In a gripper, this rocking piece turns a piston's upward stroke into an equal sideways stroke of one finger. Datum: its pivot axis, at the middle plane.

- Pivot: a 2.97 mm shaft. The pocket round it is 8.2 mm wide, with its floor 5 mm below.
- Input: a 3 mm needle roller on a line 10 mm to one side, moving 1.7 mm above and below pivot height. Only its length from 1.4 to 3.0 mm off the middle plane is free; a rod tongue and another arm take the rest.
- Output: a 4 mm round socket, open downward, from 7.5 to 12.3 mm above the pivot. It moves 1.7 mm each way from straight above.
- Load: 85 N at the roller, 171 N if one finger takes everything.
- 10,000 a year, greased, 180 cycles a minute.

Equal strokes call for equal arms: 10 mm across to the roller and 10.1 mm up to the socket. The shape is small and branched, with an offset fork, so I mould it in 420 stainless powder, harden it, and grind only bore, fork and ball.

The hub is 7.6 mm wide, which steadies the lever with 0.3 mm a side in its pocket. The fork is 2.4 mm thick and starts 1.4 mm off the middle plane, beside the tongue. Its slot of 3.04 mm leaves the roller 0.02 a side, and ends in a round relief where the ground flats run out. A prong sees 171 × 1.75 / 0.51 = about 590 MPa at worst, which the hardened steel carries.

The upper arm tapers towards a 3.96 mm ball, which can tilt and slide in the socket. Its top is cut flat, 11.8 mm above the pivot, which leaves 0.5 mm to the socket's roof.

The part in OpenSCAD (millimetres):

```openscad
// Lever. Pivot on Y at the origin, ball tip up, fork toward -X. With stock: the moulded blank.

$fn = 96;
eps = 0.01;

STROKE = 3;  // rated, of the piston and of each finger
LEAD_IN = 0.3;
DRAFT = 0.5;
ROOT_R = 0.5;  // outer corners of the fork's tip
PIVOT_X = 10;
PIVOT_D = 3;
LONG_ARM = norm([PIVOT_X, STROKE / 2]);
HUB_R = 2.8;
HUB_HALF = 3.8;
FORK_Y = 1.4;
FORK_TIP = 11;
FORK_HALF = 2.7;
// the fork's ground flats run out in this round relief, clear of the roller
FORK_ROOT = 8.9;
FORK_RELIEF = 3.3;
// ball tip on a tapered arm
TIP_D = 3.96;
TIP_FLAT = 1.7;
NECK_R = 1.2;
ARM_R = 2.1;
FORK_SLOT = 3.04;
SIDES = [1, -1];

// A bore down from z = 0 with a lead-in.
module ground_bore(d, depth) {
    mouth = d / 2 + LEAD_IN;
    rotate_extrude()
        polygon([
            [0, eps], [mouth + eps, eps], [d / 2, -LEAD_IN],
            [d / 2, -depth], [0, -depth]
        ]);
}

module hub() {
    end_r = HUB_R - HUB_HALF * tan(DRAFT);
    rotate([90, 0, 0])
        rotate_extrude()
            polygon([
                [0, -HUB_HALF], [end_r, -HUB_HALF], [HUB_R, 0],
                [end_r, HUB_HALF], [0, HUB_HALF]
            ]);
}

module long_arm() {
    cylinder(h = LONG_ARM - 1, r1 = ARM_R, r2 = NECK_R);
    difference() {
        translate([0, 0, LONG_ARM]) sphere(d = TIP_D);
        translate([-TIP_D / 2 - eps, -TIP_D / 2 - eps, LONG_ARM + TIP_FLAT])
            cube(TIP_D + 2 * eps);
    }
}

module fork_profile() {
    flat = FORK_SLOT / 2;
    difference() {
        hull() {
            for (side = SIDES)
                translate([-FORK_TIP + ROOT_R, side * (FORK_HALF - ROOT_R)])
                    circle(ROOT_R);
            translate([-HUB_R, -FORK_HALF]) square([HUB_R, 2 * FORK_HALF]);
        }
        // Slot with its lead-in
        polygon([
            [-FORK_ROOT, -flat],
            [-FORK_ROOT, flat],
            [-FORK_TIP + LEAD_IN, flat],
            [-FORK_TIP - eps, flat + LEAD_IN + eps],
            [-FORK_TIP - eps, -flat - LEAD_IN - eps],
            [-FORK_TIP + LEAD_IN, -flat]
        ]);
        translate([-FORK_ROOT, 0]) circle(d = FORK_RELIEF);
    }
}

difference() {
    union() {
        // Hub
        hub();
        // Long arm with its ball
        long_arm();
        // Short arm with its fork
        translate([0, HUB_HALF, 0])
            rotate([90, 0, 0])
                linear_extrude(HUB_HALF - FORK_Y) fork_profile();
    }
    // Pivot bore
    for (side = SIDES)
        rotate([-side * 90, 0, 0])
            translate([0, 0, HUB_HALF])
                ground_bore(PIVOT_D, HUB_HALF + 1);
}
```
